Design the middle leg of a three-phase transformer core, which carries the flux of one phase between a lower and an upper yoke. The windings work at 25 V per turn and 50 Hz, and they sit on a paper cylinder of 316 mm bore that has to slide down over the leg. Coils and end insulation need 750 mm of clear height between the yokes. Each yoke takes the leg in a right-angled V that reaches its mid-line; the yokes will be as high as your leg is wide and will match its section. It runs in oil at up to 90 °C, and we need 150 a year.

The limb must put as much steel as possible into a 316 mm bore and turn the flux into the yokes with little loss. I use 0.27 mm grain-oriented strip, slit to six widths: 300, 280, 250, 215, 170 and 110 mm. Stacked to 290 mm, they reach 310.6 mm across the corners, which leaves 2.7 mm all round for the cylinder. Gross section is 69,470 mm², 92% of that circle. At 97% steel the flux density is 25/(4.44 x 50 x 0.0674) = 1.67 T.

Both ends are sheared at 45 degrees to a point, so the flux crosses the joint without running far across the grain. Sheets that all end in line leave an air gap through the whole stack at each yoke, which raises the no-load current and the hum. So I have them laid in step laps: equal sheets, shifted along the limb by 5 mm from one to the next in groups of five (-10 to +10 mm), so that the flux passes each gap through the neighbouring sheets. I ask the yokes' designer to shift the points of both Vs by the same steps, sheet for sheet. The program draws all sheets in the middle position, as some 1,040 of them are too many to draw singly. From tip to tip each sheet measures 1,050 mm: the 750 mm window plus half the 300 mm yoke at each end. The laps make the stack 1,070 mm long over all. Six widths keep slitting simple. Resin on the edges between the yokes holds the stack together while the coil goes on.

CAD program (build123d, mm):

```python
"""Middle limb. Its sheets are laid in step laps, in groups of five at -10, -5, 0, 5 and 10 along z; all are drawn at 0, so the ends are plain cuts. The origin is at the lower tip."""

from build123d import *

PACKETS = [(300, 78), (280, 132), (250, 182), (215, 224), (170, 260), (110, 290)]  # strip width, stack over it: a 310 circle
CORE_W = PACKETS[0][0]
WINDOW_H = 750
LIMB_L = WINDOW_H + CORE_W  # between the yokes' middles
outline = lambda w: [(0, 0), (w, w), (w, LIMB_L - w), (0, LIMB_L), (-w, LIMB_L - w), (-w, w)]

with BuildPart() as part:
    for wide, stack in PACKETS:
        with BuildSketch(Plane.XZ):
            Polygon(*outline(wide / 2), align=None)
        extrude(amount=stack / 2, both=True)

result = part.part
```
